This shaft carries the roll drive of a robot's wrist through the forearm, from a gear at the elbow to a reducer at the nose.

- Both ends enter splined sockets: module 1.5, 28 teeth, 22 mm deep. The socket floors are 1,039 mm apart.
- It must never push endwise on the bearings behind the sockets.
- Another shaft, 28 mm in diameter, turns inside it. A bronze bush, 32.75 mm outside and 20 mm long, steadies that shaft 490 mm from this part's front end. The bush is bonded in and also needs a positive lock; an M5 set screw fits its groove.
- The forearm leaves a 104 mm bore around it.
- Peak torque 45 N m, speed up to 2,030 rpm.
- It runs in grease. 700 a year.

Another shaft runs inside, so this one is a tube. It is sawn from 42CrMo4 tube, 45 mm outside and 33 mm inside. The outside equals the spline's tip diameter, so its length needs no turning. The bore is 0.25 mm larger than the bush, which leaves room for the bonding compound.

At 1,036 mm the tube is 3 mm shorter than the distance between the socket floors. It floats and can't load the bearings.

Each end is hobbed over 22 mm. The first 18 mm keeps full teeth; over the last 4 mm the relief's end radius cuts them away. Behind them the tube is relieved to 37.95 mm, just under the tooth roots, so the hob can run out. That neck is the weakest section: 45 N m gives about 10 MPa. The size comes from the bore and the spline, not from strength. Alone, a tube of this section whirls near 6,300 rpm, three times its top speed.

One M5 thread through the 6 mm wall, 490 mm from the front end, takes the screw that locks the bush.

CAD program (FreeCAD, mm):

```python
"""J4 shaft."""

import math
import FreeCAD as App
import Part
from FreeCAD import Vector

UP = Vector(0, 0, 1)
RIGHT = Vector(0, 1, 0)


def polar(r, angle):
    return r * math.cos(math.radians(angle)), r * math.sin(math.radians(angle))


J4_SPLINE = (1.5, 28)  # module, teeth
SPLINE_THINNING = 0.02
SPLINE_L, SPLINE_RELIEF, RELIEF_R = 22, 22, 4
J4_SHAFT = (J4_SPLINE, 33, 298, 1337, [490])  # spline, bore, start, end, steadies
SHAFT_PLAY = 3  # the shaft floats endwise between the floors of its two sockets, so that it never pushes on their bearings
STEADY_SCREW = 5


def pitch_d(gear):
    module, teeth = gear
    return module * teeth


def tip_d(gear):
    module, teeth = gear
    return module * (teeth + 2)


def half_tooth(module, teeth, r, thinner):
    """Half the angle, in radians, of a 20 degree involute tooth at radius r."""
    pressure, pitch_r = math.radians(20), module * teeth / 2
    here = math.acos(min(pitch_r * math.cos(pressure) / r, 1))
    return math.pi / 2 / teeth - thinner / 2 / pitch_r + math.tan(pressure) - pressure - math.tan(here) + here


def gear_sketch(gear, thinner, heights):
    """All teeth, one of them on +x, through these heights (in modules) over the pitch circle."""
    module, teeth = gear
    radii = [pitch_d(gear) / 2 + h * module for h in heights]
    flank = [(r, math.degrees(half_tooth(module, teeth, r, thinner))) for r in radii]
    return [polar(r, 360 * k / teeth + side * a) for k in range(teeth) for side in (-1, 1) for r, a in flank[::-side]]


def hobbed(gear, z0, z1):
    points = [Vector(x, y, z0) for x, y in gear_sketch(gear, SPLINE_THINNING, (-1.25, -0.1, 1.15))]
    teeth = Part.Face(Part.makePolygon(points + points[:1])).extrude(UP * (z1 - z0))
    return Part.makeCylinder(tip_d(gear) / 2 + 1, z1 - z0, Vector(0, 0, z0)).cut(teeth)


def relief(neck, z):
    inner, outer = neck / 2, neck / 2 + 2 * RELIEF_R
    middle_r, half = neck / 2 + RELIEF_R, SPLINE_RELIEF / 2
    low, high = z - half + RELIEF_R, z + half - RELIEF_R
    a, b = Vector(inner, 0, low), Vector(inner, 0, high)
    c, d = Vector(outer, 0, high), Vector(outer, 0, low)
    slot = Part.Wire([
        Part.LineSegment(a, b).toShape(),
        Part.Arc(b, Vector(middle_r, 0, z + half), c).toShape(),
        Part.LineSegment(c, d).toShape(),
        Part.Arc(d, Vector(middle_r, 0, z - half), a).toShape(),
    ])
    return Part.Face(slot).revolve(Vector(0, 0, 0), UP, 360)


def make_ring(bore, d, length):
    return Part.makeCylinder(d / 2, length).cut(Part.makeCylinder(bore / 2, length))


spline, bore, start, end, steadies = J4_SHAFT

d, length = tip_d(spline), end - start - SHAFT_PLAY
neck, middle = d - 4.5 * spline[0] - 0.3, SPLINE_L - RELIEF_R + SPLINE_RELIEF / 2

part = make_ring(bore, d, length)  # this tube keeps its full outside; d - 0.08 would suit a shaft that runs in a bush
for z in steadies:
    part = part.cut(Part.makeCylinder(STEADY_SCREW / 2, (d - bore) / 2 + 2, Vector(0, d / 2 + 1, z), -RIGHT))
for z in (middle, length - middle):  # run-outs for the hob
    part = part.cut(relief(neck, z))
part = part.cut(hobbed(spline, 0, SPLINE_L))
part = part.cut(hobbed(spline, length - SPLINE_L, length))

result = part.removeSplitter()
Part.show(result)
```
